Above the mouth of an outdoor cabinet, a narrow band of the front has to be closed. A hinged hatch hangs there and shuts against it.

Measure from the middle of the mouth's top edge, upward along the sloping front:

- The band is 1,194 mm wide between the side sheets and 43 mm high up to the brow. These neighbours are 2 mm aluminium and are welded to the part. Its front face is flush with the side sheets; the brow juts out above it.
- A 40 mm square steel tube lies directly behind it, from 0 to 40 mm.
- Three M6 eye bolts, the hatch's hinges, pass through band and tube at x = 0 and ±400, 27 mm up. Their passages through the tube are 11 mm wide. A nut 11.5 mm across its corners tightens on the front of each.
- A 12 mm wide sponge seal is glued along the lowest 12 mm.

It stands in the weather. 100 a year.

The part closes a gap, gives a seal its seat and is clamped under three nuts. A flat strip does all of that. I laser-cut it from 2 mm 5052 aluminium, the thickness of the sheets beside it, so the faces are flush and the welds can be ground. It is powder coated with them.

It needs no fold for stiffness, because the steel tube backs it over 40 of its 43 mm. The hinges' pull goes through the bolts into that tube. The strip is not only squeezed, though: the nuts are 10 mm across flats and the tube's passages 11 mm wide, so each nut presses on 2 mm of aluminium that bridges a hole. At an M6's usual 8 N m a bolt pulls with about 6.7 kN, which is 106 MPa of shear round the nut, and so near the brow's weld the sheet may yield at about 50 MPa. Each bolt must therefore be tightened to no more than 2 N m, which gives 1.7 kN and 27 MPa, and its nuts set in threadlocker. The front nut is also bedded in sealant, because its hole lies above the sponge seal, where rain gets in.

The three holes are 6.6 mm, which lets the M6 eye bolts be lined up with the hatch before they are tightened. At 27 mm up, the nuts' corners stay about 9 mm above the seal, so it has an unbroken flat seat from end to end.

The model, in FreeCAD:

```python
"""Header strip. y runs up the sloping front from its foot, so the mouth's top edge lies at y = 535; the front face is z = 2."""

import FreeCAD as App
import Part
from FreeCAD import Vector

SKIN = 2  # outer sheet
JAMB_TOP = 578
MOUTH_HALF = 597
HEADER_S = 535
PANEL_DEEP = 20
SEAL_GAP = 6
HATCH_S = (4, 572)
HINGE_IN = 10
HATCH_HINGES_X = (-400, 0, 400)
CLEAR = {3: 3.4, 4: 4.5, 5: 5.5, 6: 6.6, 8: 9, 10: 11, 12: 14}


def span(pair):
    return pair[1] - pair[0]


def block(x, y, z):
    """A box between two values of each coordinate."""
    return Part.makeBox(span(x), span(y), span(z), Vector(x[0], y[0], z[0]))


def pierce(shape, d, points, top):
    """Holes through a flat plate that lies between z = 0 and top."""
    return shape.cut([Part.makeCylinder(d / 2, top, Vector(x, y, 0)) for x, y in points])


HATCH_OUT = PANEL_DEEP + SEAL_GAP
HINGE = (HATCH_S[1] - HINGE_IN, HATCH_OUT - HINGE_IN)  # up the slope, out of it

part = block((-MOUTH_HALF, MOUTH_HALF), (HEADER_S, JAMB_TOP), (0, SKIN))
part = pierce(part, CLEAR[6], [(x, HINGE[0]) for x in HATCH_HINGES_X], SKIN)

result = part
Part.show(result)
```
